A toy quadcopter needs a face: one blue, translucent piece that fills the slot in its nose and holds two lit eyes.

Coordinates in mm: x from the centreline, y rearward, z above the feet.

- The nose's rims follow an arc of radius 52 about (0, -18), seen from above. The visor must not stand proud of them, apart from small ornament.
- The slot between the two shells is about 41 wide, 3 high in the middle and 9 high at the eyes. Its edges follow the shells' inner skin.
- Two ribs behind it, at x = ±6, have their faces 1.45 inside the arc.
- The eyes are 3 mm LEDs at x = ±16, z = 40.2, pointing forward. The front of each 3.8 mm flange lies at y = -63.2 and the tip at y = -67.4. They are put in from behind.
- The nose meets furniture.
- 300,000 a year.

The piece must pass light and take knocks, which points to tinted polycarbonate. It is moulded in a polished tool that opens along the line of sight, so no parting line crosses the face.

The front face lies 0.2 mm behind the rims, which then shield it from scrapes. With a 1.2 mm wall its back stands 0.05 mm off the two ribs. The shells trap the edges, and the visor needs no screws.

Each eye has a round socket behind the face, 5.2 mm across at its end, with a 3.1 mm hole right through. The LED slides in from behind until its flange meets the socket's end at y = -63.2. Its tip then lies level with the face. The sockets and holes run in the mould's direction, so they need no slides. A 2.2 mm stud, 0.2 mm proud of the rims, marks the middle of the nose.

CAD program (CadQuery, mm):

```python
"""Visor."""

import math
import cadquery as cq

WALL = 1.1
SEAM = 39.5  # canopy on the chin
DECK_TOP = 32.1
NOSE, NOSE_R = -70, 52
CHANNEL, RIDGE = 9.7, 12.3  # half widths of the channel along the canopy
HEAD = [  # y, half width, channel floor, ridge above it, rise of the brow, chin, cheek
    (-71, 19.7, 42.6, 1.6, 2.6, 37.7, 34.9),
    (-63, 22.6, 44.9, 1.4, 1.4, 34.9, 33.2),
    (-55, 24.7, 46.8, 1.3, 0.4, 32.8, 31.9),
    (-47, 26.0, 48.3, 1.2, -0.1, 31.4, 31.1),
    (-39, 26.7, 49.3, 1.2, -0.4, 30.8, 30.8),
    (-31, 27.0, 49.8, 1.2, -0.5, 30.8, 30.8),
    (-23, 27.0, 49.8, 1.2, -0.5, 30.8, 30.8),
    (-15, 26.8, 49.4, 1.2, -0.5, 30.8, 30.8),
    (-7, 26.5, 48.7, 1.2, -0.4, 30.8, 30.8),
    (1, 26.2, 47.9, 1.2, -0.3, 30.8, 30.8),
    (9, 25.9, 47.0, 1.2, -0.2, 30.8, 30.8),
    (17, 25.6, 46.1, 1.2, -0.2, 30.8, 30.8),
    (25, 25.3, 45.2, 1.2, -0.2, 30.8, 30.8),
    (33, 25.0, 44.2, 1.2, -0.2, 30.8, 30.8),
    (41, 24.7, 43.1, 1.2, -0.2, 30.8, 30.8),
]
EYE_X, EYE_Z, EYE_Y = 16, 40.2, -63.2
VISOR_SET = 0.2
VISOR_THICK = 1.2


def head_rows(wall):
    """The rows of the head, moved inward by a wall."""
    rows = []
    for k, row in enumerate(HEAD):
        a, b = HEAD[max(k - 1, 0)], HEAD[min(k + 1, len(HEAD) - 1)]
        y, half, floor, step, brow, chin, cheek = row
        thick = [wall * math.hypot(1, (b[i] - a[i]) / (b[0] - a[0])) for i in range(7)]
        rows.append((y, half - thick[1], floor - thick[2], step, brow * (1 - 0.1 * wall), chin + thick[5], cheek + thick[6]))
    return rows


def brow_curves(row, wall, foot):
    """The canopy's section on +x, from the flank up over the ridge into the channel, as Bezier curves."""
    y, half, floor, step, brow, *_ = row
    ridge, top = RIDGE + 0.25 * wall, floor + step - 0.08 * wall
    flank = [(half, foot), (half - 0.3, SEAM + 0.66 * (top + brow - SEAM)), (ridge + 0.62 * (half - ridge), top + brow), (ridge, top)]
    return [flank, [(ridge, top), (CHANNEL + 0.25 * wall, floor)]]


def cheek_curves(row, top):
    """The chin's section on +x, from the flank under the cheek up to the middle."""
    y, half, _, _, _, chin, cheek = row
    return [[(half, top), (half - 0.2, SEAM - 0.62 * (SEAM - cheek)), (16 + 0.66 * (half - 16), cheek), (16, cheek)],
            [(16, cheek), (11.5, cheek), (9, chin), (3, chin)]]


def section(y, curves):
    """A closed section across the body from the curves of its +x half."""
    chain = [*curves, *([(-x, z) for x, z in reversed(c)] for c in reversed(curves))]
    edges = []
    for curve, following in zip(chain, chain[1:] + chain[:1]):
        points = [cq.Vector(x, y, z) for x, z in curve]
        edges.append(cq.Edge.makeBezier(points) if len(points) > 2 else cq.Edge.makeLine(*points))
        if curve[-1] != following[0]:
            edges.append(cq.Edge.makeLine(points[-1], cq.Vector(following[0][0], y, following[0][1])))
    return cq.Wire.assembleEdges(edges)


def nose_round(back=0.0):
    return cq.Workplane("XY", origin=(0, NOSE + NOSE_R, 25)).circle(NOSE_R - back).extrude(30)


def visor_blank():
    """The inside of the nose, which the visor's edge follows."""
    gap = WALL + 0.1
    sections = []
    for row, low in zip(head_rows(gap), head_rows(DECK_TOP - HEAD[-1][5] + 0.1)):
        brow = brow_curves((row[0], low[1], *row[2:]), gap, SEAM)
        sections.append(section(row[0], [*(c[::-1] for c in reversed(cheek_curves(low, SEAM))), *brow]))
    return cq.Workplane(obj=cq.Solid.makeLoft(sections))


visor = (
    visor_blank()
    .intersect(nose_round(VISOR_SET))
    .intersect(cq.Workplane("XY", origin=(-30, NOSE - 2, 30)).box(60, 17, 20, centered=False))
    .cut(nose_round(VISOR_SET + VISOR_THICK))
    .union(cq.Workplane("XZ", origin=(0, NOSE + 0.8, EYE_Z - 0.1)).circle(2.2 / 2).extrude(1))
)

# Each eye is a lamp in a socket of the visor.
for x in (EYE_X, -EYE_X):
    socket = (
        cq.Workplane("XZ", origin=(x, EYE_Y, EYE_Z))
        .circle(5.2 / 2)
        .extrude(8, taper=-0.6)
        .intersect(nose_round(VISOR_SET + 0.5))
    )
    lamp = cq.Workplane("XZ", origin=(x, EYE_Y + 1, EYE_Z)).circle(3.1 / 2).extrude(9)
    visor = visor.union(socket).cut(lamp)

result = visor
```
